A robot's horizontal ball screw is held at its driven end by this upright piece, which also carries the screw's motor and the front of two rail beams. Datum: the screw's axis, y sideways, z up, seen along the machine's forward direction.
- Screw's bearing housing: 70 mm body, six M6 on 84 mm, first level with the axis. Thrust 5.4 kN, 14 kN at peak, both ways.
- Motor: axis 100 mm to the right and 103.6 mm down; 110 mm pilot, four M8 on 145 mm. For its belt it must move 6 mm toward the screw and 3 mm away.
- Beams: undersides at z -11, inner faces at y ±115; up to 7 kN each.
- Frame walls: inner faces at y ±170.
- Screw's carriage: at full reach its underside passes over the plate at z 51.
- Two 50 mm buffers with M10 studs, 14 mm long, at y ±80, z 19.
- Quantity: 200 a year.

Thrust bends this plate between the beams. Half of 14 kN acts up to 94 mm from a beam's face, at the inner screws: 658 N m. Through the bearing bore 154 mm of height remains, and 154 × 20² / 6 gives 64 MPa. I choose 20 mm S235, because welded beams load it at every stroke and weld toes stand far less than plain plate. It also holds the 14 mm buffer studs.

The shape is a solid shield, 340 mm wide below the beams and stepped in to 229.8 mm between them, so that it can be welded under and beside each beam. Motor pilot and screws get slots along the belt's line. The pilot's slot ends about 48 mm from the bearing bore, but one motor screw's slot lies between them: it leaves a web of only 3.7 mm beside the pilot's slot, and 26 mm of plate beside the bore.

Laser cutting makes the outline, and the bearing seat is bored to 70 mm for a true fit.

CAD program (CadQuery, mm):

```python
"""Front plate, seen along the machine's forward direction: x runs to the right and y up from the floor, with the screw's axis at x = 0, y = 1480. Housing, motor and buffers go on the near face, z = 20."""

import math
import cadquery as cq


def polar(radius, angle, about=(0, 0)):
    return about[0] + radius * math.cos(math.radians(angle)), about[1] + radius * math.sin(math.radians(angle))


CLEAR = {3: 3.4, 4: 4.5, 5: 5.5, 6: 6.6, 8: 9, 10: 11, 12: 13.5, 20: 22}
LEAD_IN = 0.5
LARGE_BUFFER = dict(stud=10)
SEAM_GAP = 0.1
WALL_Y = 170
SHELF_Z = 1304
FRONT_T = 20
CROSS_TOP = 1528
BEAM_Y = 115
BEAM_Z = 1469
REACH_SCREW = dict(bearing=62, wall=4, bolt=6, bolt_pcd=84, bolt_start=0)
REACH_Z = 1480
FRONT_BUFFER = (80, 1499)
MOTOR = dict(pilot=110, pcd=145)
SHORT_BELT = dict(centres=144)
BELT_SLACKEN, BELT_TAKE_UP = 6, 3  # a motor's travel in its slots; only its own pulley has flanges, so the slack belt slides onto the other
REACH_MOTOR = polar(SHORT_BELT["centres"], 226, (0, REACH_Z))  # to the left, and up from the floor


def circle_of(pcd, count, start=0, about=(0, 0)):
    return [polar(pcd / 2, start + 360 * k / count, about) for k in range(count)]


def both_sides(half):
    """Points of an outline that is symmetric about x = 0."""
    return half + [(-x, y) for x, y in reversed(half)]


CROSS_SIDE = [(WALL_Y, SHELF_Z), (WALL_Y, BEAM_Z), (BEAM_Y - SEAM_GAP, BEAM_Z), (BEAM_Y - SEAM_GAP, CROSS_TOP)]
FRONT_BUFFERS = [(i * FRONT_BUFFER[0], FRONT_BUFFER[1]) for i in (-1, 1)]

# Slots for a motor's pilot and screws, along its belt to the driven pulley.
motor_at = (-REACH_MOTOR[0], REACH_MOTOR[1])
heading = math.degrees(math.atan2(REACH_Z - motor_at[1], -motor_at[0]))
middle = polar((BELT_SLACKEN - BELT_TAKE_UP) / 2, heading, motor_at)
travel = BELT_SLACKEN + BELT_TAKE_UP
pilot = MOTOR["pilot"] + 0.6

# A bored hole with its lead-in.
bore = REACH_SCREW["bearing"] + 2 * REACH_SCREW["wall"]

plate = (
    cq.Workplane("XY")
    .polyline(both_sides(CROSS_SIDE))
    .close()
    .extrude(FRONT_T)
    .faces(">Z")
    .workplane(origin=(0, 0, FRONT_T))
    .pushPoints([(0, REACH_Z)])
    .cskHole(bore, bore + 2 * LEAD_IN, 90)
    .pushPoints(circle_of(REACH_SCREW["bolt_pcd"], 6, REACH_SCREW["bolt_start"], (0, REACH_Z)))
    .hole(REACH_SCREW["bolt"])
    .pushPoints([middle])
    .slot2D(travel + pilot, pilot, heading)
    .cutThruAll()
    .pushPoints(circle_of(MOTOR["pcd"], 4, start=45, about=middle))
    .slot2D(travel + CLEAR[8], CLEAR[8], heading)
    .cutThruAll()
    .pushPoints(FRONT_BUFFERS)
    .hole(LARGE_BUFFER["stud"])
)

result = plate
```
